At the rear end of a robot's waist shaft, something must hold the shaft in and clamp the rear bearing's inner ring against the parts in front of it.

Datum: the shaft's end face, z = 0, level with the bearing's face; z points to the rear.

- Shaft: 30 mm outside, 18 mm bore, six M3 threads, 8 mm deep, evenly spaced on a 24 mm circle.
- Bearing: inner ring from 30 to 34.8 mm diameter, turning with the shaft. The outer ring, from 35 mm, stands still.
- Upright: a 42 mm bore surrounds the end as far as z = 5. Behind it is free space for a few millimetres.

The drives that pitch the torso put up to 1.4 kN along the shaft. If the pelvis is tipped so that the shaft points up and down, the upper body, about 40 kg with its load, adds 0.4 kN. Fifty a year are needed.

A ring is enough, flat but for a shallow recess in its front face. It is turned from 7075-T6, the outside and the bore from one bar, and drilled.

The outside diameter has to lie between 30 mm, where the inner ring begins, and 35, where the standing outer ring begins. At 34 mm the ring covers 2 mm of the inner ring's face all round and cannot rub on the outer one.

A flat cap can fail to clamp. Its face meets the shaft's end and the inner ring at the same level, but a bearing may be 0.12 mm narrower than its nominal width; the cap then stops on the shaft and leaves the ring loose. So the front face has a recess 30.5 mm in diameter, deep enough to leave 0.1 mm over the shaft's end before the screws are tightened. The step differs from robot to robot: before each cap is made, the step between its own shaft and ring must be measured with the parts pushed together, and entered in the program as SHAFT_STEP. At a step of 0, which the program has now, the recess is 0.1 mm deep; at 0.12 mm it is 0.22 mm deep. The cap then presses on the outer 1.75 mm of those 2 mm.

It is 3 mm thick. Each of the six M3 screws carries only 1.8 / 6 = 0.3 kN, and an M3 x 10 then enters the shaft by 7 mm, short of the thread's end. The clearance holes are 3.4 mm. The bore is 17 mm, just inside the shaft's own. With cap heads on top, the stack stands 6 mm high, 1 mm beyond the upright.

The part in CadQuery (millimetres):

```python
"""Waist cap."""

import cadquery as cq

CLEARANCE = {2: 2.4, 2.5: 2.9, 3: 3.4, 4: 4.5, 5: 5.5, 6: 6.6, 8: 9}  # ISO 273 medium

WAIST_BORE = 18
BOLT_PCD, BOLT_SIZE, BOLT_COUNT = 24, 3, 6
SHAFT_STEP = 0  # how far the shaft's end stands out of the inner ring; measured on each robot before its cap is made
RECESS_D, SHAFT_GAP = 30.5, 0.1  # the gap is over the shaft's end, before the screws are tightened

recess = SHAFT_STEP + SHAFT_GAP

cap = (
    cq.Workplane("XY")
    .circle(34 / 2)
    .extrude(3)
    .faces(">Z")
    .edges()
    .chamfer(0.5)
    .cut(cq.Workplane("XY").circle(RECESS_D / 2).extrude(recess))
    .faces(">Z")
    .workplane(origin=(0, 0, 3))
    .hole(WAIST_BORE - 1)
    .faces(">Z")
    .workplane(origin=(0, 0, 3))
    .polarArray(BOLT_PCD / 2, 0, 360, BOLT_COUNT)
    .hole(CLEARANCE[BOLT_SIZE])
)

result = cap
```
